A turbo pump stands on a 2 mm sheet-steel deck and carries a vacuum chamber on its top. The deck alone is too soft there, and this part backs it up from below. Positions are from the pump's axis, seen from above, with angles anticlockwise from the right.
- It lies flat on the deck's underside. Room: 115 mm to each side, 95 mm forward, 160 mm back.
- The pump's foot is 91.5 mm across. Four M5 bolts on a 76 mm circle, the first at 21.5°, come up through this part, with their heads on it.
- Three 6 mm deck holes on a 100 mm circle, at 90, 210 and 330°, stay open.
- An M4 earth connection points down, 65 mm right and 52 mm forward.
- A 5 kg chamber hangs 190 mm off the axis. A seized rotor may twist the pump with an estimated 460 N·m.
- 500 a year, without dedicated tools.

The deck has to take a steady tilt from the chamber and, once at worst, a violent twist. I back it with a flat plate of 4 mm S235, laser cut, spot welded to the deck and powder coated with it. Stiffness goes with the cube of thickness, so the plate alone is (4/2)³ = 8 times as stiff as the sheet.

At 170 x 140 mm it reaches 39 mm past the pump's foot at the sides and 24 mm at front and back. The load then enters the deck over that area instead of at four bolt heads.

The chamber's tilt is 5 x 9.81 x 0.19 = 9.3 N·m, or at most 9.3 / (2 x 0.038) = 122 N on one bolt. The twist puts 460 / (4 x 0.038) = 3.0 kN sideways on each.

The bolt holes are 6 mm, so the plate may be welded slightly off its place. The earth stud is clinched into a 4 mm hole before the plate is welded on, as the deck then covers its head. Its thread and a 12 mm seat round it are masked from the powder, which would insulate the deck's earth. The corners have a 20 mm radius.

The model, in build123d:

```python
"""Doubler."""

from build123d import *

CUT = Mode.SUBTRACT
SHEET = 2
FOOT_H = 10
DECK = 152
LINK_T = 4
DOUBLER = (170, 140)
TURBO_Y = 102


def around(d, count, start=0, z=0):
    return [Rot(0, 0, start + 360 / count * k) * Pos(d / 2, 0, z) for k in range(count)]


FLIP = Rot(180, 0, 0)
BRACKET = Pos(0, TURBO_Y, DECK)
EARTH_STUDS = [*[Pos(x, y, FOOT_H) for x, y in ((60, 385), (70, 300), (-85, 340), (80, 45))], Pos(65, 50, DECK - SHEET) * FLIP]  # in the base's coordinates; only the last is in this plate
TURBO_BOLTS = [p * FLIP for p in around(76, 4, 21.5)]
SPARE_HOLES = around(100, 3, 90)


def rod(d, z0, z1, mode=Mode.ADD):
    with Locations((0, 0, (z0 + z1) / 2)):
        Cylinder(d / 2, abs(z1 - z0), mode=mode)


def bore(d, z0, z1):
    rod(d, z0, z1, CUT)


with BuildPart() as doubler:
    with BuildSketch():
        RectangleRounded(*DOUBLER, 20)
    extrude(amount=LINK_T)
    with Locations(*TURBO_BOLTS, *SPARE_HOLES):
        Hole(3)
    with Locations(BRACKET.inverse() * EARTH_STUDS[-1]):
        bore(4, -20, 0)

result = doubler.part
```
